A cart's push handle is a bent steel tube with two uprights welded to the top of the deck frame. Each upright needs bracing at its foot, on the side toward the person pushing.

- Upright: round tube, 32 mm outside, vertical, with a weld bead round its foot.
- Frame: flat steel top, 50 mm wide, with 52 mm free behind the upright. The frame's corner is mitred, and its butt weld crosses the top 27 mm behind the upright.
- The grip is 538 mm above the frame. Allow a 300 N push or pull, all of it on one upright.
- Feet and trouser legs pass close by.
- Handle and frame are welded up and then powder coated as a whole; 400 pieces a year.

A flat 5 mm plate in the plane of the push does the job. It runs 44 mm along the frame, inside the 52 mm that is free, and 58 mm up the tube.

The inner corner is cut away by 16 x 16 mm, so the plate clears the bead round the upright's foot. That leaves 28 mm to weld on the frame and 42 mm on the tube. The frame's mitre weld runs under the plate's foot, so its bead is ground flush there before the gusset is set on.

The push makes 300 × 538 = 161,400 N mm. If the gusset took it all, 46 mm from the tube's axis, its foot would carry 3,500 N on 28 × 5 mm, or 25 MPa. S235 is ample.

The outer corners end in 8 mm flats instead of points, which would burn away in welding and catch on clothes. Laser cutting gives the whole outline, and tumbling breaks the edges for the powder.

CAD program (OpenSCAD, mm):

```openscad
// Gusset, drawn lying flat: from the corner between tube and frame, x runs along the frame and y up the tube.

$fn = 96;

gusset_l = 44;
gusset_h = 58;
gusset_t = 5;
gusset_land = 8;

module gusset() {
    land = gusset_land;
    linear_extrude(gusset_t)
        polygon([
            [2 * land, 0],
            [gusset_l, 0],
            [gusset_l, land],
            [land, gusset_h],
            [0, gusset_h],
            [0, 2 * land]
        ]);
}

gusset();
```
